Outside a drone's hull, a small turning latch keeps the battery in. It needs something solid to turn on, fixed to the frame inside. 50 a year.

Datum: the latch's centre line, y out from the aircraft's centre, z up from the frame plate's top face.

- The plate is 1.5 mm aluminium and can be reached from below. It is free from y 100 to its end at y 124, where it is 14 mm wide.
- The hull's outside is at y 139. A slot there is 10 mm wide and open up to z 9.
- The latch's back runs in the plane y 142.3. It turns about an axis along y at z 4, on a shoulder screw with 6 mm of M4 thread.
- A tug on the battery pushes the latch outward with 100 N, 16 mm below the axis.

The slot leaves room for an 8 mm square bar with 1 mm clear at the sides and above, and the axis then falls in the bar's middle. So it is a 39.3 mm length of 6061 bar, sawn, drilled and tapped in a jig, and anodised.

It lies on the plate from y 103 and reaches out through the slot to y 142.3. The end has an M4 thread, 8 mm deep, for the shoulder screw. Two M3 threads run through from below, 11 mm apart at y 108 and 119, both over the plate.

The tug bends the bar with 100 x 16 = 1.6 N m. The weakest place is the outer M3 hole, where 5 mm of width is left: 1,600 / (5 x 8²/6) = 30 MPa. Printed plastic would have little margin at that, and its threads would wear.

The part in CadQuery (millimetres):

```python
"""Latch block. Origin: the middle of the end that the latch turns on."""

import cadquery as cq

M3 = 3
M4_CORE = 3.3
PILLAR_DRILL = 10.5
LATCH_BAR = 8
LATCH_START = 103
LATCH_END = 142.3
LATCH_SCREWS = (108, 119)
PIVOT_THREAD = 4
PIVOT_DEPTH = 8

result = (
    cq.Workplane("XY", origin=(0, LATCH_START - LATCH_END, 0))
    .box(LATCH_BAR, LATCH_END - LATCH_START, LATCH_BAR, centered=(True, False, True))
    .copyWorkplane(cq.Workplane("ZX"))
    .cboreHole(M4_CORE, PIVOT_THREAD, PIVOT_DEPTH, PILLAR_DRILL)
    .copyWorkplane(cq.Workplane("XY", origin=(0, 0, LATCH_BAR / 2)))
    .pushPoints([(0, y - LATCH_END) for y in LATCH_SCREWS])
    .hole(M3)
)
```
